As the load-bearing base of a running robot's foot, this piece takes a landing of 1,470 N at a point 132 mm ahead of the ankle's axis, stride after stride on dry tracks. The ankle stands on it through two blocks whose feet lie 47 mm below the axis, the front one 22 mm wide and from 32 to 44 mm ahead, the rear one 20 mm wide and from 32 to 65 mm behind, one held by M5 screws from below at 38 mm ahead and 5.5 mm to each side, the other by three at 38, 49 and 60 mm behind on the centre line; a 4 mm rubber sole, open under the screw heads, is bonded beneath, with the ground 60 mm below the axis, and a cover is screwed on at 0 and 105 mm ahead. The foot may be up to 260 mm long and 100 mm wide, every gram at its end costs leg speed, and 200 are needed a year.

Blocks and sole leave 9 mm of height for the plate. The worst section is at the front block's screws, where 1,470 N x 94 mm gives 138 N m. The plate alone, with its pockets and screw holes, would see about 230 MPa there. Two ribs, 7 mm wide and 13 mm high, run past the block on each side, from 48 mm behind the axis to 104 mm ahead. They bring it down to about 90 MPa, which suits a load that returns at every step.

With the ribs carrying the moment, the rest can be thin. Pockets 5.5 mm deep leave a floor of 3.5 mm and a full-height rim.

The piece is milled from 7075: ribs, pockets and outline from above, then it is turned over for the screw heads. The two front heads share one slot, because the web between separate counterbores would be thin enough to crack. The three at the back leave webs just as thin, 2 mm, but these lie in line with the bending stress, which passes the holes on both sides. The M5 heads are 5 mm high in recesses of 3.5 mm, so they stand 1.5 mm out into the sole's openings and stay 2.5 mm off the ground. The plate is 236 mm long and 86 mm wide.

The model, in build123d:

```python
"""Foot plate."""

import math
from dataclasses import dataclass
from build123d import *

SOLE_Z = -60  # from the ankle
X, Y, Z = Vector(1, 0, 0), Vector(0, 1, 0), Vector(0, 0, 1)


def turned(profile, at=Location()):
    """A ring revolved from (diameter, z) corners; a third number chamfers that corner."""
    with BuildPart() as ring:
        with BuildSketch(Plane.XZ):
            Polygon(*[(d / 2, z) for d, z in chamfered(profile)], align=None)
        revolve(axis=Axis.Z)
    return ring.part.moved(at)


def chamfered(profile):
    out = []
    for k, (d, z, *size) in enumerate(profile):
        for other in (profile[k - 1], profile[(k + 1) % len(profile)]) if size else ():
            share = size[0] / math.hypot((other[0] - d) / 2, other[1] - z)
            out.append((d + (other[0] - d) * share, z + (other[1] - z) * share))
        out += [] if size else [(d, z)]
    return out


def axis_at(origin, way, x_dir=None):
    """A place whose z points along way."""
    return Plane(origin, x_dir or (Y if abs(Vector(way).X) > 0.9 else X), way).location


def belt(*wheels):
    """The outline of a belt laid anticlockwise round circles (x, y, r); a negative r is an inside corner."""
    spans = []
    for (x0, y0, r0), (x1, y1, r1) in zip(wheels, wheels[1:] + wheels[:1]):
        lean = (r1 - r0) / math.hypot(x1 - x0, y1 - y0)
        heading = math.atan2(y1 - y0, x1 - x0) - math.asin(lean if abs(lean) < 1 - 1e-9 else round(lean))
        s, c = math.sin(heading), math.cos(heading)
        spans.append(((x0 + r0 * s, y0 - r0 * c), (x1 + r1 * s, y1 - r1 * c), (c, s)))
    with BuildSketch() as outline:
        with BuildLine():
            for (start, end, way), (following, _, _) in zip(spans, spans[1:] + spans[:1]):
                if math.dist(start, end) > 1e-6:
                    Line(start, end)
                if math.dist(end, following) > 1e-6:
                    TangentArc(end, following, tangent=way)
        make_face()
    return outline.sketch


PITCH = {2.5: 0.45, 3: 0.5, 4: 0.7, 5: 0.8, 6: 1, 8: 1.25}  # ISO 261 coarse
CLEARANCE = {2.5: 2.7, 2.9: 3.2, 3: 3.2, 4: 4.3, 5: 5.3, 6: 6.4, 8: 8.4}  # ISO 273 fine
HEAD_D = {2.5: 4.5, 2.9: 5.6, 3: 5.5, 4: 7, 5: 8.5, 6: 10, 8: 13}  # ISO 4762


@dataclass(frozen=True)
class Screws:
    """A set of like screws. Each place is the face under the head, z toward the head; grip is what the shank passes before its thread bites."""
    d: float
    length: float
    grip: float
    places: tuple

    @property
    def name(self):
        return f"Screw M{self.d:g}x{self.length:g}" if self.d in PITCH else f"Tapping screw {self.d:g}x{self.length:g}"


def screws(d, length, grip, way, points):
    """Screws driven from the side way, which enter their threads at the points."""
    return Screws(d, length, grip, tuple(axis_at(Vector(p) + way * grip, way) for p in points))


def top_view(z):
    return Plane.XY.offset(z)


def slab(plane, outline, thickness, mode=Mode.ADD):
    extrude(plane * outline, thickness, dir=plane.z_dir, mode=mode)


def recess(profile, *places):
    cutter = turned(profile)
    add([cutter.moved(at) for at in places], mode=Mode.SUBTRACT)


def clear(s, sink=0, play=0):
    """Clearance holes for the screws, counterbored by sink above the face under the head."""
    d, head = CLEARANCE[s.d] + play, HEAD_D[s.d] + 0.5 + 2 * play
    recess([(0, -s.grip - 0.5), (d, -s.grip - 0.5), (d, 0), *([(head, 0), (head, sink)] if sink else []), (0, sink)], *s.places)


FOOT_PLATE = (SOLE_Z + 4, SOLE_Z + 13)
LUG_X = (32, 44)
FOOT_RIBS = ((-48, 104), (12, 19), 13)  # along, across and height; they carry the forefoot's moment past the toe block's screws
FOOT_POCKET_DEPTH, TOE_SLOT, TOE_SLOT_DEPTH = 5.5, 10, 3.5
TOE_BLOCK_BOLTS = screws(5, 16, 5.5, -Z, [(sum(LUG_X) / 2, y, FOOT_PLATE[1]) for y in (-5.5, 5.5)])
HEEL_BLOCK_BOLTS = screws(5, 16, 5.5, -Z, [(x, 0, FOOT_PLATE[1]) for x in (-38, -49, -60)])
FOOT_COVER_SCREWS = screws(2.9, 9.5, 3, -Z, [(x, y, FOOT_PLATE[1]) for x, y in ((105, 0), (0, 0))])
FOOT_OUTLINE = ((-47, -9, 27), (45, -3, 40), (132, -7, 30), (132, 7, 30), (45, 3, 40), (-47, 9, 27))


def rectangle(x, y, r):
    return belt((x[0] + r, y[0] + r, r), (x[1] - r, y[0] + r, r), (x[1] - r, y[1] - r, r), (x[0] + r, y[1] - r, r))


with BuildPart() as plate:
    slab(top_view(FOOT_PLATE[0]), belt(*FOOT_OUTLINE), FOOT_PLATE[1] - FOOT_PLATE[0])
    length, (inside, outside), height = FOOT_RIBS
    r = (outside - inside) / 2
    for side in (1, -1):
        slab(top_view(FOOT_PLATE[1]), belt((length[0] + r, (inside + r) * side, r), (length[1] - r, (inside + r) * side, r)), height)
        slab(top_view(FOOT_PLATE[1]), belt(*[(x, y * side, size) for x, y, size in ((-40, 26, 6), (96, 27, 7), (45, 29, 8.5))][::side]), -FOOT_POCKET_DEPTH, Mode.SUBTRACT)
    for x, y in (((-28, -8), 11), ((8, 28), 11), ((48, 92), 11), ((114, 150), 22)):
        slab(top_view(FOOT_PLATE[1]), rectangle(x, (-y, y), 0.7 * y), -FOOT_POCKET_DEPTH, Mode.SUBTRACT)
    slab(top_view(FOOT_PLATE[0]), belt(*[(at.position.X, at.position.Y, TOE_SLOT / 2) for at in TOE_BLOCK_BOLTS.places]), TOE_SLOT_DEPTH, Mode.SUBTRACT)  # one slot for both heads, with no web to crack
    clear(TOE_BLOCK_BOLTS)
    for s in (HEEL_BLOCK_BOLTS, FOOT_COVER_SCREWS):
        clear(s, 6)

result = plate.part
```
